- Covers half the turn of a bolted joint between a robot's arm tube and its joint housing; two of them meet round the tube.
- Datum: the plane of the housing's rim, with height measured along the tube's axis. The rim is 58 mm in radius, and the cover should carry on its line.
- Tube: 44 mm radius, from 13 mm upward.
- Seat: a flat metal shoulder at 13 mm height, 52.5 mm in radius. It has two M2.5 threads, 5 mm deep and through, at 49.5 mm radius and 80° to each side of the half's middle.
- Keep clear of a rubber seal that reaches 56.0 mm radius up to 3.6 mm height, and 54.5 mm at 9.9 mm. Its lip needs the first 1.5 mm above the rim free.
- The tube is already in place when the cover goes on.
- Loads: knocks and hands only. People work beside it, so no sharp step or proud screw head.
- Indoors, dust and splashes. 12,000 a year.

This is a cover that carries no arm load, wanted 12,000 times a year, so it is injection moulded in PC-ABS with a wall of about 1.7 mm.

The outside starts at 58 mm radius, level with the housing's rim, and runs in an S-curve to 46 mm at 29.5 mm height. It begins 2 mm above the rim, which leaves the seal's lip free. The neck's bore of 44.2 mm radius clears the tube by 0.2 mm.

Above the foot's rounded edge the shape only narrows upward, so the mould opens along the tube's axis without slides. It parts at the top of that rounding, 2.5 mm above the rim. The faces where two halves meet lean 0.6° for the same reason; the gap between them grows from 0.14 mm at the foot to 0.7 mm at the neck.

Two wells, 5.1 mm across at the bottom, sink the screw heads. Their 1.8 mm floors stand on the metal shoulder, so an M2.5 × 6 screw has 4.2 mm of thread. The screws go in with a nylon patch, since liquid threadlocker cracks PC-ABS.

The edges within reach of hands are rounded: the neck's outer edge to 1 mm radius, and the wells' rims and the foot's outer edge to 0.5 mm. Left plain, the neck would end square, 2 mm proud of the tube, and the outer rims of the wells would come to about 44°. The rounded rims still stand 0.7 mm above the screw heads.

CAD program (CadQuery, mm):

```python
"""Collar half."""

import math
import cadquery as cq

DRAFT = 1
CLEARANCE = {2: 2.4, 2.5: 2.9, 3: 3.4, 4: 4.5, 6: 6.6}  # ISO 273 medium
CAP_HEAD = {2: (3.8, 1.5), 2.5: (4.5, 2), 3: (5.5, 2.5), 4: (7, 3), 6: (10, 5)}  # ISO 4762: head, key
UPPER_SHOULDER = 13
COLLAR = ((58, 2), (57.2, 8), (54, 16.5), (48, 23.5), (46, 29.5))  # radius, height
COLLAR_INSIDE = ((56.3, 2), (55.5, 7.7), (52.4, 15.7), (46.4, 22.6), (44.2, 29.5))
COLLAR_SCREW, COLLAR_CIRCLE, COLLAR_ANGLE, COLLAR_FLOOR = (2.5, 6), 49.5, 80, 1.8
NECK_ROUND, EDGE_ROUND = 1, 0.5  # radii where hands reach: the neck's outer edge; the wells' rims and the foot's outer edge


def tan(angle):
    return math.tan(math.radians(angle))


def polar(radius, angle):
    return radius * math.cos(math.radians(angle)), radius * math.sin(math.radians(angle))


def collar_spots():
    return [polar(COLLAR_CIRCLE, side * COLLAR_ANGLE) for side in (1, -1)]


def collar_body(curve):
    return (
        cq.Workplane(cq.Plane(origin=(0, 0, 0), xDir=(-1, 0, 0), normal=(0, 1, 0)))
        .spline(curve, tangents=[polar(1, 90 + 3 * DRAFT)] * 2)
        .lineTo(0, curve[-1][1])
        .lineTo(0, curve[0][1])
        .close()
        .revolve(360, (0, 0), (0, 1))
    )


def collar_outside():
    wells = (
        cq.Workplane("XY", origin=(0, 0, UPPER_SHOULDER + COLLAR_FLOOR))
        .pushPoints(collar_spots())
        .circle(CAP_HEAD[COLLAR_SCREW[0]][0] / 2 + 0.3)
        .extrude(COLLAR[-1][1], taper=-DRAFT)
    )
    body = collar_body(COLLAR).edges(">Z").fillet(NECK_ROUND).cut(wells)
    rims = body.faces("%CONE").edges().filter(
        lambda e: e.BoundingBox().zmin > UPPER_SHOULDER + COLLAR_FLOOR + 1
    )
    body = body.edges("<Z").add(rims).fillet(EDGE_ROUND)
    half = (
        cq.Workplane(cq.Plane(origin=(0.05, 0, 0), xDir=(0, 1, 0), normal=(1, 0, -tan(0.6 * DRAFT))))
        .rect(200, 200)
        .extrude(100)
    )
    return body.intersect(half)


def collar_room():
    shoulder = cq.Workplane("XY", origin=(0, 0, UPPER_SHOULDER)).pushPoints(collar_spots())
    bosses = shoulder.circle(CAP_HEAD[COLLAR_SCREW[0]][0] / 2 + 1.8).extrude(COLLAR[-1][1], taper=-DRAFT)
    holes = (
        cq.Workplane("XY", origin=(0, 0, UPPER_SHOULDER))
        .pushPoints(collar_spots())
        .circle(CLEARANCE[COLLAR_SCREW[0]] / 2)
        .extrude(COLLAR_FLOOR)
    )
    return collar_body(COLLAR_INSIDE).cut(bosses).union(holes)


result = collar_outside().cut(collar_room())
```
